- The part is the upper, sliding half of an exoskeleton's thigh link. It hangs from a side hinge under the hip drive and sets the thigh's length.
- Datum: the hinge pin's middle plane along the leg; z = 0 is the slide's inner face.
- Hinge: an 8 mm fore-and-aft pin at z = 10, in a fork with a 16.3 mm gap: 8 mm from the middle on the plain side, 8.3 mm on the toothed side. A sleeve locks the angle with 60 radial face teeth, between 11.5 and 20 mm diameter.
- Slide: a channel 30.2 mm wide on the lower half. The knee drive's case covers its foot, leaves 8.2 mm for the bar's thickness, and ends it 137 mm below the pin at the shortest setting. Two M5 clamp screws, 20 mm apart, stand 33 and 53 mm below the pin at the shortest setting. Travel is 74 mm.
- A board carrier screws on at z = 24, with M3 at 3 mm above and 12 mm below the pin.
- Loads: 30 Nm sideways at every step, and 35 Nm fore and aft at peak.
- Adjusted by hand between children, indoors.
- 80 a year.

Sideways bending decides the section, because it comes at every step and acts across the thin way of a flat slide. A 30 x 8 mm bar with a 5.2 mm slot keeps 24.8 × 8² / 6 = 265 mm³, so 30 Nm gives 113 MPa. The 35 Nm fore and aft acts on edge and adds only about 29 MPa. I mill it from 7075-T6 and hard-anodise it against wear in the channel.

The slot's end centres lie 33 and 127 mm below the pin: 20 mm of screw pitch plus 74 mm of travel. Its lower end is the stop at the longest setting. At the shortest the bar's foot meets the channel's end, 0.1 mm before the upper screw meets the slot's. The bar runs to 137 mm, which leaves 7.4 mm beyond the slot.

At the top the bar grows into an eye 24 mm high and 15.96 mm wide, which fits the fork with 0.34 mm of play and reaches the carrier. The face teeth are cut into its side, with a relief round them for the sleeve. An R4 fillet joins eye and bar. The stress peaks at that root or at the slot's upper end, 6 mm below it, where the section is weaker; both still need a fatigue test.

The model, in CadQuery:

```python
"""Thigh bar."""

import math
import cadquery as cq

THIGH_RANGE = (294, 368)
PITCH = {3: 0.5, 4: 0.7, 5: 0.8, 6: 1.0}
CORE = {3: 2.5, 4: 3.3, 5: 4.2, 6: 5.0}
RUN_OUT = 3  # pitches of core hole under a blind thread
CUTTER_ROOM = 3.2
HINGE_X = -81
HINGE_Z = 10
HINGE_PIN = 8
FORK_GAP = 16  # twice the plain ear's distance from the middle; the ear on the toothed side stands 0.3 further out
EYE_TOP = 9
EYE_FOOT = -20.5
EYE_H = 24
EYE_PLAY = 0.04
FACE_TEETH, TOOTH_ANGLE, TOOTH_LAP, TOOTH_RING, TOOTH_RELIEF = 60, 60, 0.5, (11.5, 20), (24.4, 1)  # relief: diameter, depth
CARRIER_SCREWS = [(3, 0), (-12, 0)]
BAR_W = 30
BAR_T = 8
SHOULDER = -16.5
THIGH_BAR = 137
THIGH_LOCKS = (160, 180)
ROOT_BLEND = 4  # where the bar meets its eye


def block(x0, x1, width, height):
    return cq.Workplane("XY", origin=(x0, 0, 0)).box(x1 - x0, width, height, centered=(False, True, False))


def tooth_depth(r):
    """How far under the face a gap's root lies: all flanks of the ring meet on its axis."""
    return TOOTH_LAP / 2 + math.pi * r / FACE_TEETH / 2 / math.tan(math.radians(TOOTH_ANGLE / 2))


def face_teeth(on):
    """Radial V gaps under the plane z = 0 of a frame."""

    def vee(r):
        depth = tooth_depth(r)
        w = depth * math.tan(math.radians(TOOTH_ANGLE / 2))
        return cq.Wire.makePolygon([cq.Vector(r, -w, 0), cq.Vector(r, 0, -depth), cq.Vector(r, w, 0)], close=True)

    gap = cq.Solid.makeLoft([vee(TOOTH_RING[0] / 2 - 0.1), vee(TOOTH_RING[1] / 2 + 0.1)], True)
    return cq.Compound.makeCompound(
        [
            gap.rotate(cq.Vector(0, 0, 0), cq.Vector(0, 0, 1), k * 360 / FACE_TEETH).moved(on.location)
            for k in range(FACE_TEETH)
        ]
    )


THIGH_SLOT = [THIGH_LOCKS[1] - THIGH_RANGE[0] - HINGE_X, THIGH_LOCKS[0] - THIGH_RANGE[1] - HINGE_X]
LOCK_SLOT_W = 5.2
half = (FORK_GAP - EYE_PLAY) / 2
EYE_FACE = cq.Plane(origin=(0, half, HINGE_Z), xDir=(1, 0, 0), normal=(0, 1, 0))  # the toothed side

eye = (
    block(EYE_FOOT, EYE_TOP, 2 * half, EYE_H)
    .edges("|Z and >X").fillet(CUTTER_ROOM + 0.3)
    .edges("|Z and <X").fillet(2)
)

# Oversized bar, blended into the eye all round
part = (
    block(-THIGH_BAR, 2 * EYE_TOP, 2 * BAR_W, BAR_T)
    .union(eye)
    .edges(
        cq.selectors.BoxSelector(
            (EYE_FOOT - 1, -half - 1, BAR_T - 1), (EYE_TOP + 1, half + 1, BAR_T + 1), boundingbox=True
        )
    )
    .fillet(ROOT_BLEND)
)

# Trimmed to the bar's width and its shoulders
outline = (
    block(-THIGH_BAR, SHOULDER, BAR_W, EYE_H)
    .edges("|Z and >X").fillet(3)
    .edges("|Z and <X").fillet(4)
    .union(block(SHOULDER, -HINGE_PIN, 2 * half, EYE_H))
    .edges(cq.selectors.BoxSelector((SHOULDER - 0.5, -half - 0.5, 1), (SHOULDER + 0.5, half + 0.5, EYE_H - 1)))
    .fillet(CUTTER_ROOM)
)
part = part.intersect(outline).union(eye)

# Hinge pin and carrier screws
part = part.cut(
    cq.Workplane("XZ", origin=(0, 0, HINGE_Z)).circle((HINGE_PIN + 0.03) / 2).extrude(half + 1, both=True)
)
part = (
    part.copyWorkplane(cq.Workplane("XY", origin=(0, 0, EYE_H)))
    .pushPoints(CARRIER_SCREWS)
    .cboreHole(CORE[3], 3, 7, 7 + RUN_OUT * PITCH[3])
)

# Face teeth between a recess and a relief
relief, depth = TOOTH_RELIEF
part = (
    part.cut(cq.Workplane(EYE_FACE).circle(TOOTH_RING[0] / 2).extrude(-depth))
    .cut(cq.Workplane(EYE_FACE).circle(relief / 2).circle(TOOTH_RING[1] / 2).extrude(-depth))
    .cut(face_teeth(EYE_FACE))
)

# Lock slot
part = part.cut(
    cq.Workplane("XY", origin=(sum(THIGH_SLOT) / 2, 0, 0))
    .slot2D(abs(THIGH_SLOT[1] - THIGH_SLOT[0]) + LOCK_SLOT_W, LOCK_SLOT_W)
    .extrude(BAR_T)
)

result = part
```
